Design the lower half of the wire feeder's box on a welding robot. It holds a 2.1 kg feed drive and rides on the moving arm. Datum: middle of the underside; x forward, y to the far side, z up.

**Below:** four insulating posts with M6 threads at x = -13 and 55, y = ±40.

**Inside:** the drive's M4 screws at (-38, 44), (21, 44), (21, -44), (80, -44).

**Through the walls:**
- front: torch outlet, Ø30 body, at y 10, z 34
- rear: wire inlet, Ø12, at y 10, z 34
- far side: Ø24 hose grommet at x -62, z 28; welding socket at x 74, z 26, for a Ø31 hole with a 4 mm key reaching 18 mm to the rear, flange Ø38
- near side: way for an M10 bolt with Ø23 washer, opposite the socket
- floor: Ø10 lead grommet at (98, -40)

**Above:** a U-shaped cover, 116 mm between its sides, 232 mm long, roof at z 64, its far side notched from below round the hose grommet and the welding socket's flange, held by M4 screws at x ±102, z 18 on both sides. 300 a year.

One blank of 2 mm DC01 sheet, laser-cut with its openings and folded up on four sides, needs no welding. The posts insulate the box, so the sheet can be steel, which folds easily and takes clinch nuts well.

The tray is 232 x 115.4 mm outside, and the cover goes over its long sides. The cover is 116 mm between its sides, which leaves 0.3 mm on each side. A tray of the full 116 mm would have no play there, and paint or a fold slightly out would make the cover bind. The long sides are 50 mm high: the welding socket's flange reaches z = 45. The ends are 63.5 mm high, just under the cover's roof, because the cover has no ends of its own. The sides stop short of the ends, which leaves the folding tool free; the price is a slot of about 6 mm at each corner.

Eight Ø5.4 holes take M4 clinch nuts, four for the drive and four for the cover, since 2 mm of sheet holds too few turns of thread. The outlet hole is Ø31, 0.5 mm clear all round. The bolt way is Ø25, so the washer passes with its bolt.

CAD program (build123d, mm):

```python
"""Feeder tray."""

import math
from typing import NamedTuple
from build123d import *

WAYS = {"+X": (1, 0, 0), "-X": (-1, 0, 0), "+Y": (0, 1, 0), "-Y": (0, -1, 0), "+Z": (0, 0, 1), "-Z": (0, 0, -1)}
CLEAR = {3: 3.4, 4: 4.5, 5: 5.5, 6: 6.6, 8: 9, 10: 11, 12: 13.5, 16: 18}
DRILL_POINT = 140
CENTRE = [(0, 0)]


def face(way, x=0, y=0, z=0):
    """The plane through a point that looks along one of the axes."""
    return Plane((x, y, z), x_dir=(0, 1, 0) if way[1] == "X" else (1, 0, 0), z_dir=WAYS[way])


def grid(w, h):
    return [(-w / 2, -h / 2), (w / 2, -h / 2), (w / 2, h / 2), (-w / 2, h / 2)]


class Holes(NamedTuple):
    """Like holes that go down from a face. A thread is drawn at its major diameter."""

    name: str
    face: Plane
    at: list
    d: float
    depth: float
    pitch: float = 0
    through: bool = True
    sink: tuple = None  # counterbore or spot face above the face: diameter, height
    reamed: bool = False

    @property
    def drill(self):
        return round(self.d - self.pitch + 0.024, 1) if self.pitch else self.d - 0.2 * self.reamed

    @property
    def drilled(self):
        """Depth of the drill's full diameter."""
        return self.depth + (0 if self.through else 2.5 * self.pitch + 0.5 * self.reamed)

    def places(self):
        return [self.face.location * Pos(x, y) for x, y in self.at]

    def solids(self):
        r, core = self.d / 2, self.drill / 2
        top = [(0, self.sink[1]), (self.sink[0] / 2, self.sink[1]), (self.sink[0] / 2, 0)] if self.sink else [(0, 0)]
        tip = self.drilled + core / math.tan(math.radians(DRILL_POINT / 2))
        end = [(0, -self.depth)] if self.through else [(core, -self.depth), (core, -self.drilled), (0, -tip)]
        hole = Solid.revolve(section(list(dict.fromkeys([*top, (r, 0), (r, -self.depth), *end]))), 360, Axis.Z)
        return [place * hole for place in self.places()]

    def threads(self):
        return [{"male": False, "d": self.d, "pitch": self.pitch, "from": list(p.position), "to": list((p * Pos(0, 0, -self.depth)).position)} for p in self.places()]


def clear(name, plane, at, size, depth, **more):
    return Holes(name, plane, at, CLEAR[size], depth, **more)


def bevelled(profile):
    """A profile of (radius, z) with each corner that has a third number chamfered by it."""
    points = []
    for k, (r, z, *size) in enumerate(profile):
        for other in (profile[k - 1], profile[(k + 1) % len(profile)]) if size else ():
            share = size[0] / math.dist((r, z), other[:2])
            points.append((r + (other[0] - r) * share, z + (other[1] - z) * share))
        points += [] if size else [(r, z)]
    return points


def section(profile):
    """Half section of a round piece about Z."""
    return Face(Wire.make_polygon([(r, 0, z) for r, z in bevelled(profile)]))


def corners(points, wall=0):
    """The corner circles of an anticlockwise polygon of (u, v, radius), moved in by wall."""
    circles = []
    for k, (u, v, r) in enumerate(points):
        here = Vector(u, v)
        come, go = (here - Vector(*points[k - 1][:2])).normalized(), (Vector(*points[(k + 1) % len(points)][:2]) - here).normalized()
        inward = Vector(-come.Y - go.Y, come.X + go.X) / (1 + come.dot(go))
        radius = (max(r - wall, 4) if wall else r) if come.cross(go).Z > 0 else -r - wall
        centre = here + inward * (radius + wall)
        circles.append((centre.X, centre.Y, radius))
    return circles


def tangents(circles):
    """Ends of the straight lines that join circles (u, v, radius) anticlockwise; a negative radius is a hollow curve."""
    lines = []
    for (u0, v0, r0), (u1, v1, r1) in zip(circles, circles[1:] + circles[:1]):
        out = math.atan2(v1 - v0, u1 - u0) - math.acos((r0 - r1) / math.hypot(u1 - u0, v1 - v0))
        lines.append(((u0 + r0 * math.cos(out), v0 + r0 * math.sin(out)), (u1 + r1 * math.cos(out), v1 + r1 * math.sin(out))))
    return lines


def chain(circles, plane=Plane.XY, wall=0):
    """The outline that runs smoothly round the circles, moved in by wall."""
    circles = [(u, v, r - wall) for u, v, r in circles]
    lines, edges = tangents(circles), []
    for (_, _, r), (a, b), (c, _) in zip(circles[1:] + circles[:1], lines, lines[1:] + lines[:1]):
        edges.append(Edge.make_line(a, b))
        if r:
            edges.append(Edge.make_tangent_arc(b, Vector(b) - Vector(a), c))
    return plane * Face(Wire(edges))


def block(circles, plane, height, wall=0):
    return Solid.extrude(chain(circles, plane, wall), plane.z_dir * height)


def machine(cuts):
    """Takes faces, bores and holes out of the piece that is being built."""
    for cut in cuts:
        add(cut.solids(), mode=Mode.SUBTRACT)


RAIL_X = (68, 136)
FEEDER_AT = grid(68, 80)
FEEDER_X, FEEDER_L, FEEDER_W, FEEDER_H, SHEET = 81, 232, 120, 66, 2
TRAY_BEND = 2
TRAY_SIDE_H = 50
COVER_PLAY = 0.3  # between tray and cover, on each side
TRAY_W = FEEDER_W - 2 * (SHEET + COVER_PLAY)
TRAY_AT = [(sum(RAIL_X) / 2 - FEEDER_X + u, v) for u, v in FEEDER_AT]
FEEDER_SCREWS_AT = [(-102, 18), (102, 18)]  # along and up each side
CLINCH_HOLE = 5.4  # for self-clinching nuts M4
FEED_FEET_AT = [(-38, 44), (21, 44), (21, -44), (80, -44)]  # the feed drive has screws of its own, in steel sleeves
WIRE_Y, WIRE_Z, OUTLET_D = 10, 34, 30
INLET_AT, INLET_D = (-62, 28), 24  # gas hose, on the far side
WIRE_INLET_D = 12  # at the rear
CURRENT_AT = (74, 26)
CURRENT_D = 31
CURRENT_KEY = (4, 18)
BOLT_WAY = 25
FEED_LEAD_AT, FEED_LEAD_D = (98, -40), 10


def channel(width, height, bend, plane, length):
    """Sheet bent to a U that stands on the plane's x axis, centred along its normal."""
    w, t = width / 2, SHEET
    outline = [(-w, 0, bend + t), (w, 0, bend + t), (w, height, 0), (w - t, height, 0), (w - t, t, bend), (t - w, t, bend), (t - w, height, 0), (-w, height, 0)]
    return block(corners(outline), plane.offset(-length / 2), length)


TRAY_FLAT = (FEEDER_L - 2 * (SHEET + TRAY_BEND) - 4, TRAY_W - 2 * (SHEET + TRAY_BEND) - 4)  # length of the sides and width of the ends
TRAY_END_H = FEEDER_H - SHEET - 0.5
TRAY_NUTS = [Holes("clinch nuts", face(way, y=side * TRAY_W / 2), [(u, -side * v) for u, v in FEEDER_SCREWS_AT], CLINCH_HOLE, SHEET) for way, side in (("-Y", -1), ("+Y", 1))]
FOOT_NUTS = Holes("foot nuts", face("+Z", z=SHEET), FEED_FEET_AT, CLINCH_HOLE, SHEET)
TRAY_HOLES = clear("feeder screws", face("+Z", z=SHEET), TRAY_AT, 6, SHEET)
CURRENT_FACE = face("+Y", CURRENT_AT[0], TRAY_W / 2, CURRENT_AT[1])


def current_cutout(play=0):
    """The keyed hole of the current socket; the key points to the rear."""
    width, reach = CURRENT_KEY
    with BuildSketch() as cutout:
        Circle(CURRENT_D / 2 - play)
        Rectangle(reach - play, width - 2 * play, align=(Align.MAX, Align.CENTER))
    return cutout.sketch


socket_hole = CURRENT_FACE * current_cutout()
with BuildPart() as tray:
    add(channel(FEEDER_L, TRAY_END_H, TRAY_BEND, Plane.XZ, TRAY_FLAT[1]))
    add(channel(TRAY_W, TRAY_SIDE_H, TRAY_BEND, Plane.YZ, TRAY_FLAT[0]))
    extrude(socket_hole, -SHEET, mode=Mode.SUBTRACT)
    machine([
        TRAY_HOLES,
        FOOT_NUTS,
        Holes("feeder lead", face("+Z", z=SHEET), [FEED_LEAD_AT], FEED_LEAD_D, SHEET),
        Holes("torch outlet", face("+X", FEEDER_L / 2), [(WIRE_Y, WIRE_Z)], OUTLET_D + 1, SHEET),
        Holes("hose inlet", face("+Y", INLET_AT[0], TRAY_W / 2, INLET_AT[1]), CENTRE, INLET_D, SHEET),
        Holes("bolt way", face("-Y", CURRENT_AT[0], -TRAY_W / 2, CURRENT_AT[1]), CENTRE, BOLT_WAY, SHEET),
        Holes("wire inlet", face("-X", -FEEDER_L / 2, WIRE_Y, WIRE_Z), CENTRE, WIRE_INLET_D, SHEET),
        *TRAY_NUTS,
    ])

result = tray.part
```
